- Fixed pivot for a guide link in a small gripper; two posts stand side by side, 10 mm between axes.
- Datum: top face of the gripper's frame, z = 0.
- The post stands on the frame over a 2.6 mm hole. An M2.5 pan-head screw (head 5 mm) passes through the post, the frame and a link bush under the frame, which carries a second link, to a nut below.
- The link lies from z = 5 to z = 7, has a 4.0 mm eye and must swing freely under the screw's head.
- Load: up to 80 N sideways from the link.
- Slow swinging through about 70°, indoors, no regular oiling.
- 3,000 a year.

The screw has to be tight while the link stays free, so the post itself takes the clamping. It is a stepped sleeve, turned from free-cutting steel and blackened.

The foot is 7 mm across and 4.9 mm high. It gives the sideways load a broad stand on the frame and leaves 3 mm to the other post. Above it a 3.95 mm journal runs in the 4.0 mm eye. The journal is 2.3 mm long for a 2 mm link, so the screw's head closes on the post and leaves the link 0.3 mm of end play.

The bore is 2.6 mm for the M2.5 screw. The weakest section is the journal's root: 80 N at 1.1 mm over 4.9 mm³ is 18 MPa. The pressure in the eye is 80 / (3.95 × 2) = 10 MPa.

The part in CadQuery (millimetres):

```python
"""Guide post. The pivot's screw clamps the frame between this post and the link bush.
Here z = 0 is the gripper's middle plane, 1.5 above the frame's top face."""

import cadquery as cq

SHEET = 2
LOW_HORN = 7
LINK_Z, END_PLAY = 3.5, 0.2  # the links lie this far above and below the middle plane
FRAME_Z = LINK_Z - LOW_HORN
PIVOT_D = 3.95
PIVOT_BORE = 2.6
PIVOT_END = LINK_Z + SHEET + END_PLAY
POST_D = 7
FINGER_HALF = 3.4

TONGUE_Z = FRAME_Z + SHEET

result = (
    cq.Workplane("XY", origin=(0, 0, TONGUE_Z))
    .circle(POST_D / 2)
    .extrude(FINGER_HALF - TONGUE_Z)
    .faces(">Z")
    .workplane()
    .circle(PIVOT_D / 2)
    .extrude(PIVOT_END - FINGER_HALF)
    .faces(">Z")
    .edges()
    .chamfer(0.2)
    .faces(">Z")
    .workplane()
    .hole(PIVOT_BORE)
)
```
